Last compound gear before a servo's output, free on a 1.5 mm steel pin. Datum: pin axis, z 0 where it rests on another gear's hub, 2.6 mm across at the tooth roots.

- Input at 9.0 mm: acetal pinion, 10 teeth, module 0.4, 20°, shift +0.4, tip radius 2.58 mm, z 4.3 to 7.5. Ratio 3.5:1.
- Output at 10.8 mm, opposite side: acetal wheel, 26 teeth, module 0.6, 25°, shift −0.1, tip radius 8.34 mm, z −0.3 to 4.5. Ratio 2.6:1. Its shaft above has a radius of 3.3 mm.
- On the input side another wheel passes beneath, its top at z −0.1.
- A fixed boss of 1.7 mm radius comes down round the pin to z 7.1.

When the servo stalls, the output teeth push back with 53 N. It turns at 186 rpm, greased; 50,000 a year.

The 53 N falls on a ten-tooth pinion, so strength picks the material: nylon with 30% glass. I estimate 69 MPa in the tooth notch at stall, to be tested. That is above what plain acetal takes, about 65 MPa.

The pinion is at the bottom and the 35-tooth wheel on top, where it overhangs the output wheel by a 0.2 mm gap and passes the output shaft by 0.24 mm. The pinion shares 4.25 mm of face with its wheel. A collar 0.25 mm high carries the gear, and lifts the pinion's teeth 0.35 mm clear of the wheel passing beneath.

The wheel is 2.8 mm thick. A dish 0.9 mm deep thins its web to 1.9 mm, with three spokes left standing. The injection gates sit on the dish's floor between them, so their stubs stay below the face. A recess in the middle takes the fixed boss with 0.2 mm of end play. The bore has 0.03 mm of play.

CAD program (CadQuery, mm):

```python
"""Third gear. The wide pinion below, the wheel on top, dished to an even web."""

from math import acos, cos, pi, radians, sin, tan
import cadquery as cq

EDGE_R = 0.3
STAGE_3 = dict(
    module=0.4, pinion=10, wheel=35, angle=20, shift=0.4, addendum=1.05, clearance=0.25, pinion_backlash=-0.05, wheel_backlash=0.15
)  # gear 2 to gear 3
STAGE_4 = dict(
    module=0.6, pinion=10, wheel=26, angle=25, shift=0.1, addendum=1.0, clearance=0.2, pinion_backlash=0.06, wheel_backlash=0
)  # gear 3 to output: coarse, broad-footed teeth that bear the stall
LEAD_IN = 0.3
GEAR_3_PLAY = 0.03
MID_PIN_D = 1.5
GEAR_3_FACE = 2.8
GEAR_3_H = 7.5
COLLAR_D = 2.4
COLLAR_H = 0.25
DISH_R, DISH_HUB_R, DISH_DEPTH, HUB_RECESS, SPOKES, SPOKE_W = 5.1, 2.2, 0.9, 0.6, 3, 1.2


def up(z):
    """A workplane that extrudes upward."""
    return cq.Workplane("XY", origin=(0, 0, z))


def polar(radius, angle):
    return radius * cos(angle), radius * sin(angle)


def teeth(plane, stage, count, shift, backlash):
    """Involute spur teeth; each gap ends in one full radius, tangent to both flanks. A tooth points along +x."""
    module = stage["module"]
    alpha, pitch, gap = radians(stage["angle"]), module * count / 2, pi / count
    base, tip = pitch * cos(alpha), pitch + module * (stage["addendum"] + shift)
    root = pitch - module * (stage["addendum"] + stage["clearance"] - shift)

    def lean(radius):
        return acos(min(base / radius, 1))

    def half(radius):
        return (pi / 2 + 2 * shift * tan(alpha) - backlash) / count + tan(alpha) - alpha - tan(lean(radius)) + lean(radius)

    def floor(radius):
        """How deep a root radius reaches that leaves the flanks here."""
        opening = gap - half(radius)
        return radius * (cos(lean(radius)) - sin(opening)) / cos(opening + lean(radius))

    form, high = root, tip
    while high - form > 1e-7:
        middle = (form + high) / 2
        form, high = (middle, high) if floor(middle) < root else (form, middle)
    radii = [form + (tip - form) * k / 6 for k in range(7)]

    outline = plane.moveTo(*polar(form, -half(form)))
    for k in range(count):
        mid = 2 * gap * k
        outline = (
            outline.spline(
                [polar(r, mid - half(r)) for r in radii[1:]],
                tangents=[polar(1, mid - half(r) + lean(r)) for r in (form, tip)],
                includeCurrent=True,
            )
            .threePointArc(polar(tip, mid), polar(tip, mid + half(tip)))
            .spline(
                [polar(r, mid + half(r)) for r in radii[-2::-1]],
                tangents=[polar(-1, mid + half(r) - lean(r)) for r in (tip, form)],
                includeCurrent=True,
            )
            .threePointArc(polar(root, mid + gap), polar(form, mid + 2 * gap - half(form)))
        )
    return outline.close()


def pinion_teeth(plane, stage):
    return teeth(plane, stage, stage["pinion"], stage["shift"], stage["pinion_backlash"])


def wheel_teeth(plane, stage):
    return teeth(plane, stage, stage["wheel"], -stage["shift"], stage["wheel_backlash"])


def pin_bore(diameter, height):
    """A gear's running bore, with a lead-in at its lower end."""
    r = diameter / 2
    return (
        cq.Workplane("XZ")
        .polyline([(0, 0), (r + 0.2, 0), (r, LEAD_IN), (r, height), (0, height)])
        .close()
        .revolve(360, (0, 0), (0, 1))
    )


pinion = pinion_teeth(up(COLLAR_H), STAGE_4).extrude(GEAR_3_H - GEAR_3_FACE - COLLAR_H)
collar = up(0).circle(COLLAR_D / 2).extrude(COLLAR_H)  # thrust collar on gear 1
wheel = wheel_teeth(up(GEAR_3_H - GEAR_3_FACE), STAGE_3).extrude(GEAR_3_FACE)

dish_outline = (
    cq.Sketch()
    .circle(DISH_R)
    .circle(DISH_HUB_R, mode="s")
    .parray(DISH_R / 2, 0, 360, SPOKES)
    .rect(DISH_R + 1, SPOKE_W, mode="s")
)
dish = up(GEAR_3_H - DISH_DEPTH).placeSketch(dish_outline).extrude(DISH_DEPTH)

gear = pinion.union(collar).union(wheel).cut(dish)
gear = gear.edges(">>Z[-3]").fillet(EDGE_R)  # around the dish floor

# the cover's boss reaches down into the wheel
gear = gear.cut(up(GEAR_3_H - HUB_RECESS).circle(DISH_HUB_R + 0.1).extrude(HUB_RECESS))
gear = gear.cut(pin_bore(MID_PIN_D + GEAR_3_PLAY, GEAR_3_H))

result = gear
```
